- Keeps dust and oil mist off an elbow bearing and its lock nut, which a fitter must reach to set the preload.
- Datum: the housing's outer face, a round boss 122 mm across; depths inward, mm.
- Bore: 100 across, with a groove 101 across at depth 11 to 14.2.
- Nut and shaft end, up to 58 across, come no nearer than 15 below the face.
- It should go on and come off without loose fasteners.
- No load beyond handling; 5 to 50 °C.
- Two per robot make 800 a year.

With no fasteners allowed and a groove already in the bore, the cap snaps in. Its skirt carries a bead 100.8 mm across and 3 mm wide. Going through the 100 mm bore squeezes it by 0.8%, which acetal springs back from, and in the groove it is free again. The skirt is only 1.5 mm thick, but as a closed ring it still takes some 800 to 1100 N to push in, more than a hand gives, so the cap is tapped home with a soft mallet. A 1.5 mm chamfer leads the bead in. A 2 mm one and the 0.5 mm chamfer inside would need 2.5 mm of a rim 2.2 mm thick, so they would cross and leave a knife edge; 1.5 mm leaves a flat of 0.2 mm.

Above the bead the skirt is 99.4 mm, so only the bead rubs. The head is 122 mm across, flush with the boss, and 7 mm high. Both its edges are chamfered, and the lower chamfer lets a blade in to lift the cap. A hollow 96.4 mm across leaves the nut and shaft end free.

Moulding would need a tool for a part this simple. At 800 a year I turn it from rod, whose black colour needs no paint.

The part in OpenSCAD (millimetres):

```openscad
// Elbow cap. The housing's outer face is z = 0 and z points outward, so depths in the bore are negative.

$fn = 240;

LEAD_IN = 0.5;
BEAD = 0.7;  // the caps' skirts snap into grooves
BEAD_WIDTH = 3;

start = -14;
end = 7;
skirt_d = 99.4;
flange_d = 122;
inside_d = 96.4;
inside_end = 2;
lead = 1.5;  // a lead of 2 would cross the chamfer inside the skirt

bead_r = skirt_d / 2 + BEAD;
bead_end = start + BEAD_WIDTH;

// (radius, z)
outer = [
    [bead_r - lead, start],
    [bead_r, start + lead],
    [bead_r, bead_end - BEAD / 2],
    [bead_r - BEAD / 2, bead_end],
    [skirt_d / 2, bead_end],
    [skirt_d / 2, 0],
    [flange_d / 2 - lead, 0],
    [flange_d / 2, lead],
    [flange_d / 2, end - lead],
    [flange_d / 2 - lead, end]
];

inner = [
    [0, end],
    [0, inside_end],
    [inside_d / 2, inside_end],
    [inside_d / 2, start + LEAD_IN],
    [inside_d / 2 + LEAD_IN, start]
];

rotate_extrude()
    polygon(concat(outer, inner));
```
